Clear film wings on a toy bee are clamped to their arms by a visible round button. Design the button.

- The film is 0.4 mm thick with a 3 mm hole, and lies on a flat polypropylene blade. On one side the film's edge runs about 5.9 mm from the hole's centre; the blade goes on beyond it.
- Under the hole is a blind pilot, 5.1 mm deep from the blade's face.
- The screw is given: a 2.2 x 6.5 mm tapping screw, head 4.2 mm across and 1.83 mm high. Its head may not stand out.
- A peg 2.9 mm across rises 1.6 mm from the blade, 11.7 mm from the screw. Stay clear of it.
- The film must not tear at its hole when a child tugs the wing, so spread the clamping.
- No sharp edges; the toy is for ages three and up.
- Two go on each toy: 200,000 a year.

The screw's length fixes the thickness under its head. With 1.4 mm of cap and 0.4 mm of film, 4.7 mm bites and 0.4 mm of the pilot stays free, so the screw clamps before it bottoms.

The cap is a shallow dome, 14.5 mm across and 3.8 mm high, moulded in ABS. That diameter reaches film well away from the hole and still leaves about 3 mm to the peg. The head sits in a 4.6 mm well, about half a millimetre below the crown.

Underneath, a ring is hollowed out between the central tower and the rim, which avoids a thick section that would sink on the visible face. If tower and rim ended in the same plane, the screw's load would go straight down the tower: the film would be firmly held only under it, out to 3.4 mm from the axis, and the rim would merely touch it. The tower's foot is therefore set back 0.1 mm from the rim's plane, so that the rim grips first and the screw then draws the tower down. Even so, for about a quarter of the way round the rim lies partly or wholly beyond the film's edge, and holds little or nothing there. Everything is round about one axis and parts at the rim, so the mould needs no slides.

The model, in build123d:

```python
"""Wing cap."""

from functools import cache
from build123d import *

CLEAR = 2.5
WELL_D = 4.6
CAP_D = 14.5
CAP_H = 3.8
CAP_SEAT = 1.5
CAP_FOOT = 0.1  # the tower's foot is set back by this from the rim's plane, so that the rim grips first


def path(points, plane=Plane.XY, close=True):
    """Lines through the points; an entry of four numbers is an arc through the first two to the last two."""
    at, edges = lambda p: plane.from_local_coords((p[-2], p[-1], 0)), []
    for a, b in zip(points, points[1:] + points[:close]):
        edges.append(Edge.make_three_point_arc(at(a), at(b[:2]), at(b)) if len(b) == 4 else Edge.make_line(at(a), at(b)))
    return Wire(edges)


@cache
def make_wing_cap():
    r = CAP_D / 2
    with BuildPart() as cap:
        with BuildSketch(Plane.XZ):
            add(Face(path([(CLEAR / 2, CAP_FOOT), (3.4, CAP_FOOT), (3.5, CAP_H - 1.4), (r - 1.3, 0.5), (r - 1.2, 0), (r, 0), (r - 1.5, 2.5, 3.2, CAP_H), (WELL_D / 2, CAP_H), (WELL_D / 2 - 0.05, CAP_SEAT), (CLEAR / 2, CAP_SEAT)])))
        revolve(axis=Axis.Z)
    return cap.part


result = make_wing_cap()
```
